The fixed half of a drone's outrunner motor holds the stator and the bearings, and passes thrust to the arm. z = 0 is its mounting face; angles are from the outward direction.

- Below: M3 x 10 screws, on a 16 mm circle at 45° and 225° and a 19 mm circle at 135° and 315°. They pass 5.5 mm of other parts first.
- Air arrives through 5 mm holes at 10 mm radius, at 0° and ±90°. Three leads, 1.8 mm thick, leave at 180°.
- Stator: 10 mm bore, 12 mm high, underside at z = 7.5, bonded on. Its wires hang down to z = 5.4.
- Two bearings, 8 mm outside and 4 mm wide, at z = 0.5 to 4.5 and 17.5 to 21.5.
- The bell's shaft, 3.16 mm thick, runs down through both bearings to z = -1.6. A clip on it, under a 0.5 mm washer, passes the bell's upward pull to the lower bearing's inner ring.
- The turning bell is 27.5 mm across; its rim starts at z = 5 and its top closes at z = 22.
- Thrust 8.2 N upward, torque 0.15 N m.
- 8,000 a year.

Both bearings must share one axis with the stator, so the base is turned from aluminium 6061-T6 bar; holes and lead slot are milled afterwards.

A flange of 27.5 mm matches the bell. It is 4.5 mm thick, exactly what a 10 mm screw has left after 5.5 mm. The screw fills the thread and ends flush, 0.9 mm below the wires. The flange also stays 0.5 mm below the bell's rim.

The tube is 9.95 mm outside, which leaves a thin glue gap in the stator's bore. A step of 11.5 mm sets the stator's height. Torque puts only about 0.08 MPa on the bond.

Each bearing is pressed into a 7.99 mm seat from its own end, against a shoulder where the bore narrows to 7 mm. Thrust pushes the lower bearing up against its shoulder, so the press fit doesn't carry it. Three vents continue the air holes, and an 8 mm slot lets the leads out.

CAD program (build123d, mm):

```python
"""Motor base."""

import math
from build123d import *

MOTOR_D, BASE_T = 27.5, 4.5
MOTOR_HOLES = [(s * span / 2 * math.cos(math.radians(a)), s * span / 2 * math.sin(math.radians(a))) for span, a in ((16, 45), (19, 135)) for s in (1, -1)]  # 16 x 19 motor seat
VENT_R, VENT_D, VENT_ANGLES, LEAD_SLOT, LEAD_SLOT_R = 10, 5, (-90, 0, 90), 8, 3
VENTS = [(VENT_R * math.cos(math.radians(a)), VENT_R * math.sin(math.radians(a))) for a in VENT_ANGLES]  # they continue the air holes below
TUBE_D, TUBE_TOP, TUBE_BORE, STATOR_SEAT_D = 9.95, 21.5, 7, 11.5
BEARING_SEAT_D = 7.99
BEARING_W = 4
WASHER_T = 0.5
BEARING_Z = (WASHER_T, TUBE_TOP - BEARING_W)
STATOR_Z = 7.5


def outline(corners, radius=0, plane=Plane.XY):
    """A closed sketch through corners (x, y) or (x, y, radius)."""
    with BuildSketch(plane) as sketch:
        Polygon(*[c[:2] for c in corners], align=None)
        for c in corners:
            if r := c[2] if len(c) > 2 else radius:
                fillet(sketch.vertices().sort_by_distance((c[0], c[1], 0))[0], r)
    face = sketch.sketch.face()
    return face if face.normal_at().dot(plane.z_dir) > 0 else -face


def section(corners):
    """Half section (r, z) of a round piece."""
    return outline(corners, plane=Plane.XZ)


lower, upper, seat = BEARING_Z[0] + BEARING_W, BEARING_Z[1], BEARING_SEAT_D / 2
with BuildPart() as base:
    revolve(section([(seat + 0.3, 0), (MOTOR_D / 2 - 0.5, 0), (MOTOR_D / 2, 0.5), (MOTOR_D / 2, BASE_T), (STATOR_SEAT_D / 2, BASE_T), (STATOR_SEAT_D / 2, STATOR_Z),
                     (TUBE_D / 2, STATOR_Z), (TUBE_D / 2, TUBE_TOP - 0.3), (TUBE_D / 2 - 0.3, TUBE_TOP), (seat + 0.3, TUBE_TOP), (seat, TUBE_TOP - 0.3), (seat, upper),
                     (TUBE_BORE / 2, upper), (TUBE_BORE / 2, lower), (seat, lower), (seat, 0.3)]), Axis.Z)
    with BuildSketch():
        with Locations(MOTOR_HOLES):
            Circle(1.5)  # M3
        with Locations(VENTS):
            Circle(VENT_D / 2)
        with Locations((-MOTOR_D / 2, 0)):
            RectangleRounded(2 * (MOTOR_D / 2 - VENT_R + VENT_D / 2), LEAD_SLOT, LEAD_SLOT_R)
    extrude(amount=BASE_T, mode=Mode.SUBTRACT)

result = base.part
```
